Two gear motors stand side by side on top of a rover's wheel gearbox. This holder fixes both.

Datum: the gearbox's flat top, midway between the motor axes.

- Motor axes: upright, at x = ±22.5 mm. The couplings need the motor faces 7 mm above the top.
- Each motor is 36 mm across for 47 mm behind its face, then 38.5 mm. It has a 22 mm pilot and M3 threads 14 mm from its axis, at y = ±14 mm.
- A 20 mm coupling turns below each face.
- The gearbox has M4 threads at x = 0, y = ±17 mm, and its top reaches from y = −22 to 24 mm.
- Each motor weighs up to 0.43 kg and reacts with up to 1.7 N m. Expect jolts of 5 g.
- Outdoors, dusty; eight a year.

Two deep, close-fitting cups with a common floor would be slow to mill and far too few to mould. I print them in PA12 powder, which also takes jolts well.

The 7 mm floor sets the motors' height. Its 22.4 mm holes centre the pilots and let the couplings turn. Two M3 screws a motor come up from below, with heads sunk 3.5 mm so that the floor sits flat. The reaction is 1.7 / 0.028 = 61 N a screw.

The cups support the motors against jolts. They are 36.6 mm in bore and 46 mm deep, ending 1 mm before the motors get thicker. Outside they are octagons, 46 mm across flats, with at least 4.7 mm of wall.

The octagons' slanted sides leave a notch at the front and back between the cups. There the M4 screws and 9 mm washers sit on the floor, open to a long key from above.

The model, in CadQuery:

```python
"""Motor holder."""

import cadquery as cq

CLEAR = {2: 2.4, 3: 3.4, 4: 4.5, 5: 5.5, 6: 6.6, 8: 8.4}
SIDES = (-1, 1)  # left, right
WORM_X = 22.5
HOLDER_FLOOR, HOLDER_HEIGHT, HOLDER_SCREW_Y = 7, 53, 17
MOTOR_D = 36
MOTOR_PILOT = 22
MOTOR_SCREW_R = 14
MOTOR_COUNTERBORE = (6.6, 3.5)

motors = [(s * WORM_X, 0) for s in SIDES]

octagon = cq.Workplane("XY").polygon(8, 2 * 23, circumscribed=True).extrude(HOLDER_HEIGHT)
floor = cq.Workplane("XY").box(2 * WORM_X, 2 * 23, HOLDER_FLOOR, centered=(True, True, False))

holder = (
    octagon.translate((-WORM_X, 0, 0))
    .union(octagon.translate((WORM_X, 0, 0)))
    .union(floor)
)
holder = (
    holder.faces(">Z").workplane(origin=(0, 0, 0))
    .pushPoints(motors)
    .hole(MOTOR_D + 0.6, HOLDER_HEIGHT - HOLDER_FLOOR)
)
holder = (
    holder.faces("<Z").workplane(origin=(0, 0, 0))
    .pushPoints(motors)
    .hole(MOTOR_PILOT + 0.4, HOLDER_FLOOR)
)
holder = (
    holder.faces("<Z").workplane(origin=(0, 0, 0))
    .rarray(2 * WORM_X, 2 * MOTOR_SCREW_R, 2, 2)
    .cboreHole(CLEAR[3], *MOTOR_COUNTERBORE, depth=HOLDER_FLOOR)
)
holder = (
    holder.faces("<Z").workplane(origin=(0, 0, 0))
    .pushPoints([(0, s * HOLDER_SCREW_Y) for s in SIDES])
    .hole(CLEAR[4], HOLDER_FLOOR)
)

result = holder
```
